At the front of a platform dolly, each side rail ends in an upright socket for a push post. This part joins the socket to the rail and closes the rail's end. Heights are measured down from the deck's top, widths from the rail's centreline.

- Rail end: tube 60 wide and 30 high with a 4 mm wall, from 3 to 33 mm down.
- Socket: 28 mm square tube, 55 mm long, centred, from 4 to 59 mm down, welded to the front.
- The deck's folded edge is cut away for 34 mm to each side. Nothing may stand above the deck.
- A post is pushed or pulled along the rail with 75 N, 780 mm above the socket.
- Yearly need: 200.

The post's 75 N at 780 mm gives 58 N m, which tries to peel the socket off the rail. I use a plain S235 plate, 64 × 42 × 8 mm, laser-cut and welded to both tubes.

The socket bears on 38 mm of the plate's height, so the moment becomes a pull of about 1.5 kN at one end, half on each side weld. Those welds are 14 mm from the middle of the rail's walls. On a strip 20 mm wide that is 0.77 kN × 14 mm on 213 mm³, or 50 MPa. At 4 mm thickness it would be 200 MPa, close to yield.

The 64 mm width covers the rail's end with 2 mm each side for a fillet weld, and leaves 2 mm to the deck's edge. The top is level with the deck, and the corners have a 2 mm radius.

The model, in build123d:

```python
"""Socket plate.

Origin on the rail's centreline, in the face that lies on the rail's end, 21 mm below the deck's top; Y up, Z to the front.
"""

import math
from build123d import *

LEAD_IN = 0.5
PITCH = {3: 0.5, 4: 0.7, 5: 0.8, 6: 1, 8: 1.25, 10: 1.5, 12: 1.75, 16: 2, 9.525: 1.588}  # with 3/8-16 UNC
Z = Vector(0, 0, 1)
SOCKET_PLATE = (64, 42, 8)


def tap_drill(d):
    return round(d - PITCH[d], 1)


def drilled_depth(holes):
    """Full-diameter depth of the drill under a blind thread or reamed hole."""
    return holes.depth + (2.5 * PITCH[holes.d] if holes.kind == "tap" else 1 if holes.kind == "ream" else 0)


def bore(table):
    """Cuts a table of holes into the part that is being built."""
    for holes in table.values():
        r, over = holes.d / 2, 0.01 if holes.kind == "seat" else 1
        floor = holes.depth + (0.5 if "through" in holes.kind else 0)
        mouth = [(r + LEAD_IN + over, over), (r, -LEAD_IN)] if holes.kind == "seat" else [(r, over)]
        foot = [(r, -floor), (0, -floor)]
        if holes.kind in ("tap", "ream"):
            core = (tap_drill(holes.d) if holes.kind == "tap" else holes.d - 0.2) / 2
            foot = [(r, -floor), (core, -floor), (core, -drilled_depth(holes)), (0, -drilled_depth(holes))]
        tool = turned([(0, over), *mouth, *foot])
        add([Plane(p, z_dir=holes.way).location * tool for p in holes.points], mode=Mode.SUBTRACT)


def broken(profile):
    """The (r, z) corners of a turned profile; a third number is the size of a chamfer."""
    points = []
    for before, p, after in zip(profile[-1:] + profile, profile, profile[1:] + profile[:1]):
        for other in (before, after) if len(p) > 2 else ():
            share = p[2] / math.dist(p[:2], other[:2])
            points.append((p[0] + (other[0] - p[0]) * share, p[1] + (other[1] - p[1]) * share))
        points += [p] * (len(p) == 2)
    return points


def turned(profile):
    with BuildPart() as part:
        with BuildSketch(Plane.XZ):
            Polygon(*broken(profile), align=None)
        revolve(axis=Axis.Z)
    return part.part


def rounded(width, height, r, at=(0, 0)):
    with BuildSketch() as sketch:
        with Locations(at):
            RectangleRounded(width, height, r)
    return sketch.sketch


def prism(sketch, z0, z1, plane=Plane.XY, taper=0.0):
    """The sketch, laid at z0 over the plane and drawn to z1."""
    with BuildPart() as part:
        for face in sketch.faces():
            face = face if face.normal_at().Z > 0 else -face
            solid = Solid.extrude_taper(face, Z * abs(z1 - z0), taper) if taper else Solid.extrude(face, Z * abs(z1 - z0))
            add(plane.offset(z0).location * (solid if z1 > z0 else solid.mirror(Plane.XY)))
    return part.part


def circle(r, at=(0, 0)):
    with BuildSketch() as sketch:
        with Locations(at):
            Circle(r)
    return sketch.sketch


outline = rounded(*SOCKET_PLATE[:2], 2)
thick = SOCKET_PLATE[2]
cutouts = ()
holes = None

with BuildPart() as plate:
    add(prism(outline, 0, thick))
    for cutout in cutouts:
        for sketch in [circle(cutout[0] / 2, p) for p in cutout[1]] if isinstance(cutout, tuple) else [cutout]:
            add(prism(sketch, 0, thick), mode=Mode.SUBTRACT)
    bore(holes or {})

result = plate.part
```
